- Job: the forearm of a 210 kg robot, from elbow to wrist. Its x axis is the wrist's roll axis; x = 0 lies under the elbow axis, which is at z = 41.
- Elbow reducer: seat at y = -120, 290 spigot, 85 deep, sixteen M10 on 320.
- Elbow motor: seat at y = 122, 180 spigot, four M12 on 215.
- Two motors at the rear, at z = ±84: 110 spigots, four M8 on 130. Each turns a 30 mm shaft to the wrist, clear of cables.
- Wrist joint at x = 770: 196 spigot, eight M10 on 218, one 8 mm pin.
- A motor stands inside the front end; a hand must reach its plugs at x = 570 and 638.
- Cables: in through a 66 hole on top, at x = 354, y = -46, z = 148, its elbow on two M6; out through an 84 hole in the +y side at x = 440, then along that side in two clips, one M6 each.
- Elbow stops: two buffers, M10, 215 from the elbow axis, 11 degrees below and 29 above the x direction. A gauge notch for the elbow's zero: 185 from that axis, 10 degrees above, at y = -161.
- Supplementary load: two pads on top, at x = -172 and 212, each with two M10 at 56.
- Load at the wrist joint: 2.9 kN and 2.2 kNm. Weight counts against the elbow drive.
- 1,000 a year.

Weight at the elbow rules out iron, and seats for three motors and a reducer on a hollow, tapering body rule out a simple tube. The forearm is a sand casting in A356, made round one long core and treated to T6 before machining, for the sake of its threads.

The wall is 11 mm, but 8 near x = 530, where it is hollowed to clear the lower shaft. At the hand hole, x = 600, the moment is 2.2 + 2.9 x 0.17 = 2.7 kNm. On a section modulus of about 400,000 mm³ that is 7 MPa, so stiffness and casting set the wall, not strength.

The nose wall is 36 thick and the rear wall 22, so that the M10 and M8 holes end blind. The rear face lies 198 behind the elbow, where its motors offset part of the front's weight. The hand hole, 156 x 92, spans both plugs. Two cast hangers inside carry a guard round the upper shaft.

The part in build123d (millimetres):

```python
"""Forearm."""

import math
from bisect import bisect
from functools import cache
from itertools import accumulate
from typing import NamedTuple
from build123d import *

class Holes(NamedTuple):
    """Equal holes at points of a plane whose z points out of the metal."""
    plane: Plane
    points: list
    d: float
    depth: float
    kind: str = "through"  # or blind, tapped, reamed
    fine: float = 0  # pitch of a fine thread
    counterbore: tuple = ()  # diameter, depth
    countersink: float = 0
    flat: bool = False  # cut by a flat-bottom drill

    @property
    def pitch(self):
        return self.fine or COARSE[self.d]

    @property
    def drill(self):
        return {"tapped": lambda: round(self.d - self.pitch, 2), "reamed": lambda: self.d - (0.25 if self.d > 6 else 0.1)}.get(self.kind, lambda: self.d)()

    @property
    def drill_depth(self):
        return self.depth + (2 * self.pitch if self.kind == "tapped" else 2 if self.kind == "reamed" else 0)

    @property
    def point_depth(self):
        return self.drill_depth + (0 if self.flat else 0.3 * self.drill)

    def places(self, lift=0):
        return [self.plane.location * Pos(x, y, lift) for x, y in self.points]


class Splines(NamedTuple):
    """Involute splines, centred on their flanks. They have the 20 degrees and full depth of the shop's hobs, not the form of DIN 5480"""
    module: float
    teeth: int

    @property
    def tip_r(self):
        return self.module * (self.teeth / 2 + 1)

    @property
    def root_r(self):
        return self.module * (self.teeth / 2 - 1.25)

    @property
    def bore(self):
        return round(self.module * (self.teeth - 1), 2)

    @property
    def d(self):
        """Over the hub's gaps."""
        return self.module * (self.teeth + 2.5)


class Reducer(NamedTuple):
    """A sealed cycloidal reducer; its output face is z = 0 and its input lies toward +z."""
    length: float
    carrier_r: float
    bearing: float  # section of the main bearings
    front_r: float
    flange_r: float
    flange: tuple  # from, to
    rear_r: float
    spigot_r: float
    case_bolts: tuple  # size, points
    carrier_bolts: tuple
    input_r: float
    ratio: float
    rated: float  # N m
    tilting: float  # N m that its main bearings carry
    plugs: tuple  # angles of its oil filler and drain
    kg: tuple  # case, carrier, one disc, one bearing, input


class Motor(NamedTuple):
    """A servo motor; its flange face is z = 0 and its shaft points to -z."""
    square: float
    length: float
    cap: float  # length of the resolver cap
    flange: float
    spigot_d: float
    bolt_circle: float
    bolt: int
    shaft_d: float
    shaft: float
    key: tuple  # or its splines
    torque: float  # N m; 2.5 times as much at peak
    rpm: float
    kg: float
    core: tuple  # outside and bore of the stator's laminations
    winding: tuple  # from, to; its heads stand 14 beyond the core


def polar(r, angle, centre=(0, 0)):
    return centre[0] + r * math.cos(math.radians(angle)), centre[1] + r * math.sin(math.radians(angle))


def ring(r, count, start=0):
    return [polar(r, start + 360 * k / count) for k in range(count)]


def corners(x, y):
    return [(x, y), (-x, y), (-x, -y), (x, -y)]


def face(origin, normal):
    """A plane that looks along normal; its x is the piece's x, or the piece's z on an end face."""
    return Plane(origin, x_dir=(0, 0, 1) if abs(normal[0]) == 1 else (1, 0, 0), z_dir=normal)


def notch(plane):
    return Holes(plane, [(0, 0)], 6, 0.6, "blind")


FRONT = (1, 0, 0)
BACK = (-1, 0, 0)
LEFT = (0, 1, 0)
RIGHT = (0, -1, 0)
UP = (0, 0, 1)
CENTRE = [(0, 0)]
COARSE = {3: 0.5, 4: 0.7, 5: 0.8, 6: 1, 8: 1.25, 10: 1.5, 12: 1.75, 16: 2, 20: 2.5}
KEY_10 = (10, 8, 5, 3.3)
W17 = Splines(0.6, 26)
LEAD = 0.5  # lead-in chamfer
SPIGOT = 4  # height of every spigot; its recess is 1 deeper
DROP = 41
MAIN_MOTOR = Motor(190, 250, 50, 16, 180, 215, 12, 32, 58, KEY_10, 28, 5500, 26, (170, 120), (24, 140))  # its torque asks 14 kPa of an air gap 120 across and 88 long
WRIST_MOTOR = Motor(126, 232, 14, 12, 110, 130, 8, 19, 40, W17, 8, 7000, 10, (100, 60), (30, 126))
WRIST_BOLTS = ring(109, 12, 15)
REDUCERS = {
    "A1": Reducer(138, 180, 20, 212, 245, (43, 126), 210, 100, (16, ring(228, 18, 10)), (16, ring(145, 12, 15)), 45, 64, 4900, 20000, (80, 140), (39.1, 74.9, 14.5, 2.6, 4.3)),
    "A2": Reducer(145, 144, 20, 172, 198, (45, 85), 172, 50, (12, ring(184, 16, 11.25)), (20, ring(74, 12, 15)), 26, 265, 7000, 14000, (247.5, 67.5), (19.6, 45.5, 9.6, 2.1, 2.5)),
    "A3": Reducer(125, 120, 17, 145, 174, (6, 40), 145, 50, (10, ring(160, 16, 11.25)), (16, ring(72, 12, 15)), 26, 250, 4900, 9000, (270, 90), (14.7, 26.5, 5.3, 1.3, 4.2)),
    "A4": Reducer(84, 82, 12, 100, 119, (35, 72), 97, 36, (10, WRIST_BOLTS), (10, ring(80, 12, 15)), 26, 60, 1400, 2500, (0, 180), (5.5, 9.3, 1.7, 0.6, 1.1)),
    "A5": Reducer(70, 74, 9, 90, 108, (40, 60), 88, 36, (8, ring(99, 12, 15)), (12, ring(59, 12, 195)[2:-2]), 26, 65, 1400, 1500, (270, 90), (3.6, 5.2, 1.0, 0.2, 1.2)),
    "A6": Reducer(62, 68, 8, 84, 105, (16, 44), 82, 25, (8, ring(94, 12, 15)), (10, ring(39, 10, 18)), 14, 155, 800, 1100, (0, 180), (4.1, 4.6, 0.8, 0.2, 0.4)),
}
A1, A2, A3, A4, A5, A6 = REDUCERS.values()
WINDOW_R = 42
A3_Y = -160
FOREARM_BACK, NOSE_X, NOSE_R, FOREARM_WALL = -198, 770, 120, 11
FOREARM_ROWS = [(FOREARM_BACK, -170, 190, -100, 100, 5), (-100, -165, 200, -108, 108, 4.5), (0, -158, 206, -110, 110, 4), (145, -144, 185, -110, 110, 3.2),
                (235, -131, 160, -112, 112, 2.7), (350, -117, 138, -113, 113, 2.3), (530, -111, 122, -114, 114, 2.1), (700, -NOSE_R, NOSE_R, -NOSE_R, NOSE_R, 2),
                (NOSE_X + 2, -NOSE_R, NOSE_R, -NOSE_R, NOSE_R, 2)]
BACK_WALL, NOSE_WALL, NOSE_BORE_R = 22, 36, 98
FOREARM_CREASE = [(250, -0.33), (310, -0.5), (380, -0.67), (450, -0.83), (500, -0.92)]  # x, share of the half height
WRIST_MODULE, WRIST_TEETH = 2, (18, 66)
SHAFT_Z = WRIST_MODULE * sum(WRIST_TEETH) / 2
A3_SEAT = face((0, A3_Y + A3.flange[1], DROP), RIGHT)
A3_MOTOR_FACE, A3_LAND_R = face((0, 122, DROP), LEFT), 130
REAR_FACES = [face((FOREARM_BACK, 0, z), BACK) for z in (SHAFT_Z, -SHAFT_Z)]
NOSE_FACE = face((NOSE_X, 0, 0), FRONT)
LONG_BOLTS = [p for k, p in enumerate(WRIST_BOLTS) if k % 3 != 1]
ELBOW_BOLTS = Holes(A3_SEAT, A3.case_bolts[1], 10, 24, "tapped")
NOSE_BOLTS = Holes(NOSE_FACE, LONG_BOLTS, 10, 24, "tapped")
DOWEL_ANGLE = 90
NOSE_DOWEL = Holes(NOSE_FACE, ring(109, 1, DOWEL_ANGLE), 8, 12, "reamed")  # its diamond pin puts the pinions on their motors' axes
RIB_R, RIB_ANGLES, RIB_Y, BUFFER_D = (188, 242), (-11, 29), -156, 50
RIB_BUFFERS = [Holes(Plane(Pos(0, -139, DROP) * Rot(0, -a, 0) * Pos(sum(RIB_R) / 2, 0, 0) * Rot(turn, 0, 0)).offset(0.5), CENTRE, 10, 16, "tapped") for a, turn in zip(RIB_ANGLES, (180, 0))]
INLET_FACE, INLET_HOLE_R = face((354, -46, 148), UP), 33
INLET_BOLTS = Holes(INLET_FACE, [(33, -34), (33, 34)], 6, 15, "tapped")
FOREARM_WINDOW = face((440, 118, -10), LEFT)  # the cables of three motors come out here
HATCH_FACE, HATCH, HAND_HOLE = face((600, A3_MOTOR_FACE.origin.Y, 0), LEFT), (184, 124, 12), (156, 92, 24)  # a hand reaches the A6 motor's plugs here: length, width, corner
HATCH_BOLTS = Holes(HATCH_FACE, [*corners(78, 51), (0, 54), (0, -54)], 5, 10, "tapped")
HANGER_XS = (262, 500)
HANGER_W = 12
HANGER_R = (23, 33)
CLIP_BOLTS = Holes(face((0, 114, -88), LEFT), [(150, 0), (-84, 0)], 6, 13, "tapped")
LOAD_PADS = [(-172, 0, 218), (212, 30, 205)]  # for the supplementary load
LOAD_BOLTS = [Holes(face(at, UP), [(0, -28), (0, 28)], 10, 18, "tapped") for at in LOAD_PADS]
PINION_AT = [(SHAFT_Z, 0), (-SHAFT_Z, 0)]
DRIVE_SHAFT = (30, 28)  # a carbon-fibre tube: it whirls at 9000 rpm, and runs at 7000 at most
MASTERING = {"A1": 60, "A2": -135, "A3": 10, "A4": 0, "A5": 0, "A6": 0}
GAUGE_LIFT = 33
A3_GAUGE_R, A3_GAUGE_Y = 185, -194
A3_NOTCH = notch(face((Pos(0, A3_GAUGE_Y + GAUGE_LIFT, DROP) * Rot(0, -MASTERING["A3"], 0) * Pos(A3_GAUGE_R, 0, 0)).position, RIGHT))


def section(x, z0, z1, y0, y1, near, far, mid):
    """A full, rounded outline across X, highest at y = mid, with draft toward both sides."""
    z, half, edges = (z0 + z1) / 2, (z1 - z0) / 2, []
    for wide, power in ((y0 - mid, near), (y1 - mid, far)):
        lean = math.tan(math.radians(2)) * abs(wide) * min(power - 2, 1)
        turns = [k * math.pi / 400 for k in range(401)]
        rise = [abs(math.sin(t)) ** (2 / power) if 0 < k < 400 else 0 for k, t in enumerate(turns)]
        fine = [Vector(x, mid + wide * r, z + (half - lean * r) * math.copysign(abs(math.cos(t)) ** (2 / power), math.cos(t))) for t, r in zip(turns, rise)]
        run = [0, *accumulate((b - a).length for a, b in zip(fine, fine[1:]))]
        spots = [(bisect(run, s := run[-1] * k / 14) - 1, s) for k in range(1, 14)]
        points = [fine[0], *(fine[i] + (fine[i + 1] - fine[i]) * ((s - run[i]) / (run[i + 1] - run[i])) for i, s in spots), fine[-1]]
        ways = [Vector(0, way * wide, -lean).normalized() * (run[-1] / 14) for way in (1, -1)]
        edges.append(Edge.make_spline(points, ways, parameters=list(range(15)), scale=False))
    return Wire(edges)


def row_at(rows, x):
    """The row at x, on curves that pass through the given rows and never overshoot them."""
    flat = [(*r[:5], *(r[5] if isinstance(r[5], tuple) else (r[5], r[5]))) for r in rows]
    rates = [[(v - u) / (b[0] - a[0]) for u, v in zip(a, b)] for a, b in zip(flat, flat[1:])]
    slopes = [rates[0], *([2 * p * q / (p + q) if p * q > 0 else 0 for p, q in zip(a, b)] for a, b in zip(rates, rates[1:])), rates[-1]]
    k = min(max(bisect([r[0] for r in flat], x) - 1, 0), len(flat) - 2)
    h = flat[k + 1][0] - flat[k][0]
    t = (x - flat[k][0]) / h
    return [(1 + 2 * t) * (1 - t) ** 2 * a + t * (1 - t) ** 2 * h * p + t * t * (3 - 2 * t) * b + t * t * (t - 1) * h * q
            for a, b, p, q in zip(flat[k], flat[k + 1], slopes[k], slopes[k + 1])]


def body(rows, wall=0, span=None, mid=0):
    """A smooth solid through rows (x, z0, z1, y0, y1, fullness); with a wall, the room inside it."""
    start, end = span or (rows[0][0], rows[-1][0])
    count = max(round((end - start) / 50), 6)
    laid = [row_at(rows, start + (end - start) * k / count) for k in range(count + 1)]
    return Solid.make_loft([section(x, z0 + wall, z1 - wall, y0 + wall, y1 - wall, near, far, mid) for x, z0, z1, y0, y1, near, far in laid])


def crease(rows, stations, half, mid=0, depth=1.5):
    """What is cut for a shallow line along the -Y side of a body; it fades at both ends."""
    def skin(x, share):
        _, z0, z1, y0, _, power, _ = row_at(rows, x)
        rise = (1 - abs(share) ** power) ** (1 / power)
        lean = math.tan(math.radians(2)) * (mid - y0) * min(power - 2, 1)
        return Vector(x, mid + (y0 - mid) * rise, (z0 + z1) / 2 + ((z1 - z0) / 2 - lean * rise) * share)

    wedges = []
    for k, (x, share) in enumerate(stations):
        along = (skin(x, share + 0.01) - skin(x, share - 0.01)).normalized()
        out = Vector(FRONT).cross(along)
        root = skin(x, share) - out * (depth if 0 < k < len(stations) - 1 else -0.4)
        wedges.append(Wire.make_polygon([root, *(root + (out * depth + along * way * half) * 2.5 for way in (1, -1))]))
    return Solid.make_loft(wedges)


def outline(plane, points, radius=0):
    with BuildSketch(plane) as sketch:
        with BuildLine():
            Polyline(*points, close=True)
        make_face()
        if radius:
            fillet(sketch.vertices(), radius)
    return sketch.sketch


def chamfered(profile):
    """A profile of (r, z) corners; a third number breaks that corner by so much."""
    points = []
    for before, here, after in zip(profile[-1:] + profile[:-1], profile, profile[1:] + profile[:1]):
        if len(here) == 2:
            points.append(here)
            continue
        for other in (before, after):
            share = here[2] / math.dist(here[:2], other[:2])
            points.append((here[0] + (other[0] - here[0]) * share, here[1] + (other[1] - here[1]) * share))
    return points


def turned(profile, plane=Plane.XY):
    """A profile of (r, z) corners revolved about the plane's z."""
    with BuildPart() as part:
        revolve(outline(Plane(plane.origin, plane.x_dir, -plane.y_dir), chamfered(profile)), Axis(plane.origin, plane.z_dir))
    return part.part


def rod(plane, r, start, end, end_r=None):
    """A cylinder, or a cone, along the plane's z."""
    if end_r is None:
        return Solid.make_cylinder(r, abs(end - start), plane.offset(min(start, end)))
    return turned([(0, start), (r, start), (end_r, end), (0, end)], plane)


def bore(plane, *steps):
    """A stepped bore (diameter, depth) under the plane, with a lead-in at each step."""
    profile, top = [(0, 1), (steps[0][0] / 2 + LEAD, 1)], 0
    for d, depth in steps:
        r = d / 2
        profile += [(r + LEAD, -top), (r, -top - LEAD), (r, -depth)]
        top = depth
    return turned(profile + [(0, -top)], plane)


def pad(plane, length, width, depth, radius=8, draft=3):
    """A cast pad whose top is the plane; it widens down into the wall."""
    grow = depth * math.tan(math.radians(draft))
    with BuildPart() as part:
        for down, more in ((0, 0), (depth, grow)):
            with BuildSketch(plane.offset(-down)):
                RectangleRounded(length + 2 * more, width + 2 * more, radius + more)
        loft(ruled=True)
    return part.part


def drill(*patterns):
    """Cuts the holes from the part that is being built; threads are plain, at their major diameter."""
    tools = []
    for h in patterns:
        profile = [(0, 0.5), (h.d / 2, 0.5)]
        if h.counterbore:
            profile = [(0, 0.5), (h.counterbore[0] / 2, 0.5), (h.counterbore[0] / 2, -h.counterbore[1]), (h.d / 2, -h.counterbore[1])]
        if h.countersink:
            profile = [(0, 0.5), (h.countersink / 2 + 0.5, 0.5), (h.d / 2, (h.d - h.countersink) / 2)]
        if h.kind == "through":
            profile += [(h.d / 2, -h.depth - 0.5), (0, -h.depth - 0.5)]
        else:
            profile += [(h.d / 2, -h.depth), (h.drill / 2, -h.depth)] * (h.drill < h.d)
            profile += [(h.drill / 2, -h.drill_depth), (0, -h.point_depth)]
        hole = turned(profile)
        tools += [hole.moved(place) for place in h.places()]
    add(tools, mode=Mode.SUBTRACT)


def motor_screw(plane, motor):
    """Its length; A3 is the one main motor that is screwed to aluminium."""
    return 35 if plane is A3_MOTOR_FACE else 30 if motor is MAIN_MOTOR else 25


def motor_bolts(plane, motor):
    return Holes(plane, ring(motor.bolt_circle / 2, 4, 45), motor.bolt, motor_screw(plane, motor) - motor.flange + 3, "tapped")


@cache
def forearm_outside():
    """With stock on the nose."""
    with BuildPart() as rib:
        with BuildSketch(Plane.XY.offset(DROP).rotated((0, -RIB_ANGLES[0], 0))) as shape:
            Polygon((RIB_R[0] - 4, 0), (RIB_R[0], RIB_Y), (RIB_R[1], RIB_Y), (RIB_R[1] + 24, -80), (RIB_R[1] + 26, 0), align=None)
            fillet(shape.vertices().group_by(Axis.Y)[0], 18)
        revolve(axis=Axis((0, 0, DROP), RIGHT), revolution_arc=RIB_ANGLES[1] - RIB_ANGLES[0])
    with BuildPart() as forearm:
        add(body(FOREARM_ROWS))
        add(turned([(0, 0), (A3.flange_r, 0), (A3.flange_r + 2, -50), (150, -110), (0, -110)], A3_SEAT))
        add(rod(A3_MOTOR_FACE, A3_LAND_R + 8, -50, 0, A3_LAND_R))
        add(rib.part)
        add([rod(seat.plane, 10, -44, 0, BUFFER_D / 2 + 1) for seat in RIB_BUFFERS])
        add(rod(A3_NOTCH.plane, 8.5, -80, 0, 7))
        add([pad(face(at, UP), 40, 90, 66) for at in LOAD_PADS])
        add(pad(INLET_FACE, 88, 88, 62, 12))
        add([rod(Plane(at), 13, -30, 0, 9) for at in CLIP_BOLTS.places()])
        add(crease(FOREARM_ROWS, FOREARM_CREASE, 5), mode=Mode.SUBTRACT)
        add(rod(FOREARM_WINDOW, WINDOW_R + 12, -26, 0, WINDOW_R + 9))
        add(pad(HATCH_FACE, *HATCH[:2], 34, HATCH[2]))
    return forearm.part


def hanger(x):
    with BuildPart() as part:
        with BuildSketch(face((x, 0, SHAFT_Z), FRONT)):
            Circle(HANGER_R[1])
            Rectangle(80, 2 * HANGER_R[1], align=(Align.MIN, Align.CENTER))
            Circle(HANGER_R[0], mode=Mode.SUBTRACT)
        extrude(amount=HANGER_W)
    return part.part


@cache
def forearm_room():
    with BuildPart() as room:
        add(body(FOREARM_ROWS, FOREARM_WALL, (FOREARM_BACK + BACK_WALL, NOSE_X - NOSE_WALL)))
        add([rod(A3_SEAT, A3.flange_r - 2, -33, 0), rod(A3_MOTOR_FACE, 124, -36, 0)], mode=Mode.SUBTRACT)
        add(turned([(0, 5), (A3.rear_r - 3, 5), (A3.rear_r - 3, -18), (A3.rear_r + 3, -24), (A3.rear_r + 2, -88), (0, -88)], A3_SEAT))
        add(rod(A3_MOTOR_FACE, MAIN_MOTOR.spigot_d / 2 - 3, -50, 5))
        add([rod(plane, WRIST_MOTOR.spigot_d / 2 - 5, -30, 5) for plane in REAR_FACES])
        with BuildSketch(NOSE_FACE.offset(8)):
            Circle(NOSE_BORE_R - 2)
            with Locations(*PINION_AT):
                Circle(20)
        extrude(amount=-NOSE_WALL - 14)
        add(rod(FOREARM_WINDOW, WINDOW_R, -68, 7))
        with BuildSketch(HATCH_FACE.offset(7)):
            RectangleRounded(*HAND_HOLE)
        extrude(amount=-50)
        add(rod(face((0, 0, -SHAFT_Z), FRONT), DRIVE_SHAFT[0] / 2 + 4, 250, 720))  # room for the lower drive shaft
        add(rod(INLET_FACE, INLET_HOLE_R, -80, 5))
        add([hanger(x) for x in HANGER_XS], mode=Mode.SUBTRACT)
        hollow = outline(Plane.XY.offset(DROP).rotated((0, -RIB_ANGLES[0] - 8, 0)), [(RIB_R[0] + 12, -40), (RIB_R[0] + 14, RIB_Y + 16), (RIB_R[1] - 10, RIB_Y + 16), (RIB_R[1] + 12, -40)], 8)
        revolve(hollow, Axis((0, 0, DROP), RIGHT), RIB_ANGLES[1] - RIB_ANGLES[0] - 16)
    return room.part


with BuildPart() as forearm:
    add(forearm_outside())
    add(forearm_room(), mode=Mode.SUBTRACT)
    add(rod(NOSE_FACE, NOSE_R + 10, 0, 10), mode=Mode.SUBTRACT)
    add([bore(A3_SEAT, (2 * A3.rear_r, 24)), bore(A3_MOTOR_FACE, (MAIN_MOTOR.spigot_d, 38)), bore(NOSE_FACE, (2 * NOSE_BORE_R, SPIGOT + 1)),
         *(bore(plane, (WRIST_MOTOR.spigot_d, SPIGOT + 1)) for plane in REAR_FACES)], mode=Mode.SUBTRACT)
    drill(ELBOW_BOLTS, NOSE_BOLTS, NOSE_DOWEL, motor_bolts(A3_MOTOR_FACE, MAIN_MOTOR), *(motor_bolts(plane, WRIST_MOTOR) for plane in REAR_FACES), INLET_BOLTS, *RIB_BUFFERS, *LOAD_BOLTS,
          CLIP_BOLTS, HATCH_BOLTS, A3_NOTCH)

result = forearm.part
```
